The inside of a robot's luggage bay needs smooth side and rear walls, so that a 20 kg cabin case can't snag on the frame, the harness or the door shafts. From a datum at the middle of the bay's floor, with x across and y to the rear, four 20 mm wide posts offer faces at x = ±165, centred on y = -45 and 130 mm, and take screws of 4.2 mm at heights of 38, 258 and 558; the roof is 609 up. A 14 mm door shaft turns at (±173, -122) on each side and should be hidden from the front, and a 20 mm cable bundle climbs behind the rear wall at y = 209. The case can push with about 55 N, and 500 bays a year are built.

Three walls from one sheet have no joints to catch a case. I use 3 mm ABS, routed flat with its holes, as a laser melts its edges and drives off toxic fumes, and bent hot over a form; a moulding this deep would need a very large tool for a plain shape.

The outer faces lie on the posts at x = ±165, which leaves 324 mm inside and 1 mm to the door shafts. The rear wall's outer face is at y = 193, so the bundle clears it by 6 mm. The rear corners have a 27 mm inside radius, easy to bend and to wipe.

At y = -146 the front edges turn outward by 60° and run about 16 mm to the side, across the front of the shafts. The sheet is 608 mm high, 1 mm less than the room. Twelve 5.5 mm holes for the 4.2 mm screws allow for scatter in the hot bends. The screws' heads, 8 mm wide, stand 3.5 mm into the bay: they leave 317 mm between them, and a case can catch on them, so the walls aren't yet as smooth as they must be. Countersunk screws must take their place, with heads 8.4 mm wide, and the router must sink each hole to 9.5 mm at 90° on the bay's side. That takes 2 mm of the sheet's 3, brings the heads flush or lower, and still lets them sit 0.55 mm off centre for the scatter.

The model, in OpenSCAD:

```openscad
// Bay liner.
// Three walls of the bay from one hot-bent sheet; its front edges flare outward,
// across the front of the door shafts.

$fn = 96;

WALL = 3;  // thickness of the sheet
SIDE_BOSS_Z = [300, 520, 820];
PLATE_T = 4;
FLOOR_Z = 258;
ROOF_Z = 871;
FLOOR_TOP = FLOOR_Z + PLATE_T;
UPRIGHT = 20;
UPRIGHT_X = 175;
UPRIGHT_Y = [-45, 130];
LINER_BACK = 193;
LINER_FRONT = -146;
LINER_R = 30;
JAMB_R = 10;
JAMB_ANGLE = 60;
JAMB_L = 12;
LINER_X = UPRIGHT_X - UPRIGHT / 2;
LOOSE_M4 = 5.5;  // wide holes, as the hot bends scatter

function reversed(points) = [for (i = [len(points) - 1 : -1 : 0]) points[i]];

function arc(centre, r, from, to) =
    let (steps = ceil($fn * abs(to - from) / 360))
    [for (i = [0 : steps])
        let (angle = from + (to - from) * i / steps)
        centre + r * [cos(angle), sin(angle)]];

// The right half of the sheet's section, from the flared edge to the back wall,
// at a depth inward from the outer face.
function half(depth) = concat(
    [[LINER_X + (JAMB_L + 6) * sin(JAMB_ANGLE) - depth * cos(JAMB_ANGLE),
      LINER_FRONT - (JAMB_L + 6) * cos(JAMB_ANGLE) - depth * sin(JAMB_ANGLE)]],
    arc([LINER_X + JAMB_R, LINER_FRONT + JAMB_R * tan(JAMB_ANGLE / 2)],
        JAMB_R + depth, 180 + JAMB_ANGLE, 180),
    arc([LINER_X - LINER_R, LINER_BACK - LINER_R], LINER_R - depth, 0, 90)
);

function face(depth) = concat(
    half(depth),
    [for (p = reversed(half(depth))) [-p[0], p[1]]]
);

// Round holes through both side walls.
module liner_screws(d, length = 12) {
    for (s = [-1, 1], y = UPRIGHT_Y, z = SIDE_BOSS_Z)
        translate([s * (LINER_X - WALL), y, z - FLOOR_TOP])
            rotate([0, 90, 0])
                cylinder(d = d, h = length, center = true);
}

module bay_liner() {
    difference() {
        linear_extrude(ROOF_Z - FLOOR_TOP - 1)
            polygon(concat(face(0), reversed(face(WALL))));
        liner_screws(LOOSE_M4);
    }
}

bay_liner();
```
